Parents change the two AA cells of a toy's remote through this door; we need 200,000 a year. Toy rules (EN IEC 62115) say that it opens only with a tool and that its screw stays in it.

Datum: the middle of the bay's floor, heights up from there, lengths toward the hooked end. The bay is 30.3 mm wide and 56.9 mm long, and its rim is 14.9 high. The cells lie lengthwise, axes 7.5 to each side; their crests are 14.5 high.

Hooked end: a bridge across the bay starts at 28.65. Under it, in the middle, is a slot 5.4 wide, from 13.2 to 14.9 high.

Screw end: a boss at −33.45, its top 9.9 high, with a pilot hole. A pocket round it leaves a radius of 2.8 mm, and lets the door slide 3.5 away from the hook.

The screw is fixed: 11 mm long, 2.3 mm thread on the last 4.6 mm, a 1.6 mm waist above.

One hook and one screw are enough for a door this size. The tongue sits in the middle, between the cells: over a crest only 0.4 mm is free, but here the cells fall away and leave room for a tongue 1.4 mm thick and 5 mm wide. It reaches 1.6 mm past the lid, under the bridge, and comes free when the door slides.

The screw is kept by its own waist. It is driven once through a 1.9 mm hole, smaller than its 2.3 mm thread, and cannot fall out again. When it is undone, its 4.6 mm of thread needs somewhere to go, so a tower 5 mm long stands under the lid, bored to 2.6 mm. The tower also lands on the boss and sets the door's height.

The lid is 1.6 mm of ABS, injection moulded, 33.2 mm wide. Two rails inside the bay's walls keep it straight. Three low ribs, 0.8 mm high, give the thumb a hold.

CAD program (FreeCAD, mm):

```python
"""Remote door. The origin is the middle of the bay's floor; heights run along +y, lengths toward the hooked end along +z."""

import math
import FreeCAD as App
import Part
from FreeCAD import Vector

WALL = 1.6
DRAFT = 0.7
LEAD_IN = 0.3
CLEAR = 2.6
CELL_L = 50.3
CELL_PITCH = 15
CONTACT_T = 0.4
SPRING_FITTED = 5
PIP_HIGH = 0.8
BAY_L, BAY_DEEP, DOOR_T = CELL_L + SPRING_FITTED + PIP_HIGH + 2 * CONTACT_T, 14.9, 1.6
DOOR_SCREW = -BAY_L / 2 - 5
TONGUE_W = 5
CAPTIVE_HOLE = 1.9
TOWER_D, TOWER_L = 5, 5  # under the door; it takes the whole thread of the undone screw
REMOTE_CELLS = (-7.5, 7.5)
UP, DOWN = Vector(0, 1, 0), Vector(0, -1, 0)


def slope(degrees):
    return math.tan(math.radians(degrees))


def rectangle(x0, x1, z0, z1, y, corner=0):
    """A rectangular wire at height y, with rounded corners if asked."""
    if not corner:
        return Part.makePolygon([Vector(x0, y, z0), Vector(x1, y, z0), Vector(x1, y, z1), Vector(x0, y, z1), Vector(x0, y, z0)])
    c, m = corner, corner * (1 - math.sqrt(0.5))
    edges = [
        Part.LineSegment(Vector(x0 + c, y, z0), Vector(x1 - c, y, z0)),
        Part.Arc(Vector(x1 - c, y, z0), Vector(x1 - m, y, z0 + m), Vector(x1, y, z0 + c)),
        Part.LineSegment(Vector(x1, y, z0 + c), Vector(x1, y, z1 - c)),
        Part.Arc(Vector(x1, y, z1 - c), Vector(x1 - m, y, z1 - m), Vector(x1 - c, y, z1)),
        Part.LineSegment(Vector(x1 - c, y, z1), Vector(x0 + c, y, z1)),
        Part.Arc(Vector(x0 + c, y, z1), Vector(x0 + m, y, z1 - m), Vector(x0, y, z1 - c)),
        Part.LineSegment(Vector(x0, y, z1 - c), Vector(x0, y, z0 + c)),
        Part.Arc(Vector(x0, y, z0 + c), Vector(x0 + m, y, z0 + m), Vector(x0 + c, y, z0)),
    ]
    return Part.Wire([e.toShape() for e in edges])


def block(x0, x1, z0, z1, start, end, draft=DRAFT, corner=0):
    """The rectangle, true at height start, drawn to height end and narrowing by the draft."""
    x0, x1 = sorted((x0, x1))
    d = abs(end - start) * slope(draft)
    return Part.makeLoft([
        rectangle(x0, x1, z0, z1, start, corner),
        rectangle(x0 + d, x1 - d, z0 + d, z1 - d, end, corner),
    ], True, True)


def pin(x, z, start, end, d, draft=DRAFT):
    """A round pin, d across at its end and thicker toward its start."""
    long = abs(end - start)
    return Part.makeCone(d / 2 + long * slope(draft), d / 2, long, Vector(x, start, z), UP if end > start else DOWN)


def bore(x, z, mouth, floor, d):
    """A bore going down, with a lead-in at its mouth."""
    r = d / 2
    lead_in = Part.makeCone(r + LEAD_IN + 0.1, r, LEAD_IN + 0.1, Vector(x, mouth + 0.1, z), DOWN)
    hole = Part.makeCylinder(r, mouth - LEAD_IN - floor, Vector(x, floor, z), UP)
    return lead_in.fuse(hole)


def between(cells):
    return [(a + b) / 2 for a, b in zip(cells, cells[1:])]


cells = REMOTE_CELLS

half, top = len(cells) * CELL_PITCH / 2, BAY_DEEP + DOOR_T

plate = Part.Face(rectangle(-half - WALL, half + WALL, -BAY_L / 2 - WALL, BAY_L / 2, BAY_DEEP, 1.5))
r = 7.5 / 2
a, b = Vector(-r, BAY_DEEP, DOOR_SCREW), Vector(r, BAY_DEEP, DOOR_SCREW)
c, d = b + Vector(0, 0, 4), a + Vector(0, 0, 4)
lug = Part.Face(Part.Wire([
    Part.Arc(a, Vector(0, BAY_DEEP, DOOR_SCREW - r), b).toShape(),
    Part.LineSegment(b, c).toShape(),
    Part.LineSegment(c, d).toShape(),
    Part.LineSegment(d, a).toShape(),
]))
lid = plate.extrude(UP * DOOR_T).fuse(lug.extrude(UP * DOOR_T)).removeSplitter()
lid = lid.makeFillet(0.6, [e for e in lid.Edges if e.CenterOfMass.y > top - 0.01])

added = []
for z in (-16, -8, 0):  # finger ribs
    added.append(block(-half + 4, half - 4, z - 2, z + 2, top - 0.1, top + 0.8, 25, corner=1.2))
for way in (1, -1):
    added.append(block(way * (half - 1.2), way * (half - 0.1), -20, 20, BAY_DEEP + 0.1, BAY_DEEP - 1.2))  # rails
for x in between(cells):  # tongues
    added.append(Part.makeBox(TONGUE_W, 1.4, 4 + WALL, Vector(x - TONGUE_W / 2, BAY_DEEP - 1.5, BAY_L / 2 - 4)))
    added.append(Part.makeBox(TONGUE_W, 1.1, 4, Vector(x - TONGUE_W / 2, BAY_DEEP - 1, BAY_L / 2 - 4)))
added.append(pin(0, DOOR_SCREW, BAY_DEEP + 0.1, BAY_DEEP - TOWER_L, TOWER_D))
for shape in added:
    lid = lid.fuse(shape).removeSplitter()

lid = lid.cut(pin(0, DOOR_SCREW, BAY_DEEP - TOWER_L - 1, BAY_DEEP, CLEAR))
lid = lid.cut(bore(0, DOOR_SCREW, top, BAY_DEEP - 1, CAPTIVE_HOLE))

result = lid.removeSplitter()
Part.show(result)
```
